Background: a student robot's wheels are taken off now and then for new tyres. This part clamps a wheel on its hub.

Requirements:
- It screws on an M5 stem that stands 6.5 mm out of a steel washer, 10 mm in outside diameter.
- It must end inside the robot's rim, 19 mm out from the washer.
- It must be possible to tighten it firmly without a spanner, with the tyre in place around it.
- The wheel turns both ways, with up to 0.35 N m, which the hub's hexagon carries; this part only clamps.
- Dry indoor use; two a year.

Fingers and a plain pin should be enough here, so the nut is long and round instead of a short hexagon. It is turned from aluminium bar, 10 mm in diameter to match the washer and 18 mm long, which ends 1 mm inside the rim.

The M5 thread is 8.5 mm deep, so the 6.5 mm stem can't bottom before the wheel is clamped. Near the outer end, 14 mm from the base, a 2 mm cross hole takes a tommy bar. It lies beyond the drill's point, in solid metal, and clear of the wheel's face.

The first 4 mm are cylindrical; then the nut tapers to 7 mm, with a 2 mm radius at the nose. Since the wheel reverses, the thread gets locker.

The part in OpenSCAD (millimetres):

```openscad
// Spinner nut.

$fn = 96;

PITCH = 0.8;
STEM_D = 5;
SPINNER_D = 10;
SPINNER_L = 18;
SPINNER_LAND = 4;
SPINNER_TIP = 7;
SPINNER_NOSE = 2;
SPINNER_THREAD = 8.5;
TOMMY_D = 2;
TOMMY_Z = 14;
eps = 0.01;

// Half section of the nut, with its nose rounded.
module half() {
    taper = atan((SPINNER_D - SPINNER_TIP) / 2 / (SPINNER_L - SPINNER_LAND));
    nose_x = SPINNER_TIP / 2 - SPINNER_NOSE / tan((90 + taper) / 2);
    nose_z = SPINNER_L - SPINNER_NOSE;
    steps = 24;

    polygon(concat(
        [[0, 0], [SPINNER_D / 2, 0], [SPINNER_D / 2, SPINNER_LAND]],
        [for (i = [0 : steps])
            let (a = taper + (90 - taper) * i / steps)
            [nose_x + SPINNER_NOSE * cos(a), nose_z + SPINNER_NOSE * sin(a)]],
        [[0, SPINNER_L]]
    ));
}

// A blind hole from z = 0 up, with the drill's point.
module drilled(d, depth) {
    rotate_extrude()
        polygon([
            [0, -eps],
            [d / 2, -eps],
            [d / 2, depth],
            [0, depth + d / 2 / tan(59)]
        ]);
}

difference() {
    rotate_extrude() half();
    drilled(STEM_D - PITCH, SPINNER_THREAD + 2);
    translate([0, 0, -eps])
        cylinder(d = STEM_D, h = SPINNER_THREAD + eps);
    translate([0, 0, TOMMY_Z])
        rotate([90, 0, 0])
            cylinder(d = TOMMY_D, h = SPINNER_D, center = true);
}
```
